Design the moving half of a folding joint at the root of a drone's arm. Datum: the fixed mount's shoulder, on the arm's axis; x outboard, y toward the folding side.

The mount has a round stub ending at x 12, 34 mm across there, with a 12.2 mm wide slot whose floor is at x -18.6. A 6 mm hinge pin in a bush of 8 mm outside diameter, 12 mm long, crosses the slot at x -11, y 21. The arm folds 102° and must stop there. A 13 mm cable way runs along the axis.

The arm is a carbon tube, 28 mm outside, starting at x 15. A locking sleeve slides over your part: bore 34.04 mm from x 12 to 23, then M33 x 2 out to x 39. It carries the load across the joint, and an O-ring 31 x 2 should keep it from turning loose.

The rotor lifts with 78 N at x 388. Outdoors, wet, folded daily; 400 a year.

Tube socket, thread and sleeve guide must share one axis, so I turn them from 7075 bar and then mill the hinge link from the head that is left. Hard anodising resists the daily rubbing.

The tube is bonded in a 28.1 mm socket, 23 mm deep. Two 3 mm pins through plug and tube back up the bond and fix the tube's angle. Outside are a 33.96 mm guide for the sleeve with the O-ring's groove, a relief and 15 mm of M33 thread. The relief leaves only 1.15 mm of wall over the socket. Even if it carried everything, 78 N × 0.369 m / 745 mm³ is 39 MPa; at the pin holes it may be three times that, which 7075 stands.

The link is 12 mm thick, with 0.1 mm of play each side in the slot, and has 3.5 mm of metal round the bush. It starts 7.5 mm off the axis, so it clears the cable way. At 102° its flat heel is still 0.1 mm off the slot's floor; the heel's end, 5.3 mm along the flat, lands 1.1° later, so as drawn the arm stops at 103°. Mill the heel at the angle for 101°, and it stops at 102°.

The part in CadQuery (millimetres):

```python
"""Arm plug."""

from math import cos, radians, sin
import cadquery as cq

ARM_D = 28
GLUE = 0.1
TUBE_START = 15
FOLD = 102
PIN_AT = (-11, 21)
BUSH_D = 8
EYE_R = 7.5
LINK_T = 12
RING_SIZE, RING_GROOVE = (31, 2), (15.3, 18)  # the O-ring that keeps a lock sleeve set
STUB_D = 34
STUB_L = 12
CABLE_BORE = 13
TUBE_PIN = (3, 6)
TUBE_PIN_X = 21
LOCK_THREAD = 33
LOCK_START = 23
PLUG_END = 38


def polar(r, angle):
    return r * cos(radians(angle)), r * sin(radians(angle))


LINK_Y = 7.5
EYE_FRONT = PIN_AT[0] + EYE_R


def link_body():
    """The plug's link, seen along the pin. The flat heel lands on the floor of the mount's slot when the arm is folded."""
    nx, ny = polar(1, 180 - FOLD)
    mx, my = polar(EYE_R, 180 - FOLD / 2)
    back = PIN_AT[0] - EYE_R
    heel_front = PIN_AT[1] + EYE_R * (1 - nx) / ny
    body = (
        cq.Workplane("XY")
        .moveTo(STUB_L, LINK_Y)
        .lineTo(-7, LINK_Y)
        .lineTo(back, PIN_AT[1] - 3.5)
        .lineTo(back, PIN_AT[1])
        .threePointArc(
            (PIN_AT[0] + mx, PIN_AT[1] + my),
            (PIN_AT[0] + EYE_R * nx, PIN_AT[1] + EYE_R * ny),
        )
        .lineTo(EYE_FRONT, heel_front)
        .lineTo(EYE_FRONT, STUB_D / 2 + 1)
        .lineTo(STUB_L, STUB_D / 2 + 1)
        .close()
        .extrude(LINK_T / 2, both=True)
    )
    for x, y, radius in [(-7, LINK_Y, 6), (back, PIN_AT[1] - 3.5, EYE_R - 0.1), (EYE_FRONT, heel_front, 1)]:
        body = body.edges("|Z").edges(cq.selectors.NearestToPointSelector((x, y, 0))).fillet(radius)
    return body


def plug_profile():
    """The turned shape, as (x, radius) points."""
    r, thread, seat = STUB_D / 2 - 0.02, LOCK_THREAD / 2, (ARM_D + GLUE) / 2
    outside = [
        (EYE_FRONT, r),
        (LOCK_START - 4, r),
        (LOCK_START - 4, thread - 1.3),
        (LOCK_START, thread - 1.3),
        (LOCK_START + 1.3, thread),
        (PLUG_END - 1.3, thread),
        (PLUG_END, thread - 1.3),
    ]
    inside = [
        (PLUG_END, seat + 0.3),
        (PLUG_END - 0.3, seat),
        (TUBE_START, seat),
        (TUBE_START, CABLE_BORE / 2),
    ]
    return [(-20, CABLE_BORE / 2), (-20, 32), (EYE_FRONT, 32), *outside, *inside]


stub = cq.Workplane("YZ").workplane(offset=STUB_L).circle(20).extrude(40)
bush_bore = cq.Workplane("XY").center(*PIN_AT).circle(BUSH_D / 2).extrude(10, both=True)
pin_bore = cq.Workplane("XY").center(TUBE_PIN_X, 0).circle((TUBE_PIN[0] + 0.03) / 2).extrude(20, both=True)
ring_groove = (
    cq.Workplane("YZ")
    .workplane(offset=RING_GROOVE[0])
    .circle((STUB_D + 1) / 2)
    .circle(RING_SIZE[0] / 2)
    .extrude(RING_GROOVE[1] - RING_GROOVE[0])
)

plug = (
    cq.Workplane("XY")
    .polyline(plug_profile())
    .close()
    .revolve(360, (0, 0, 0), (1, 0, 0))
    .intersect(link_body().union(stub))
    .cut(bush_bore)
    .cut(pin_bore)
    .cut(ring_groove)
)

result = plug
```
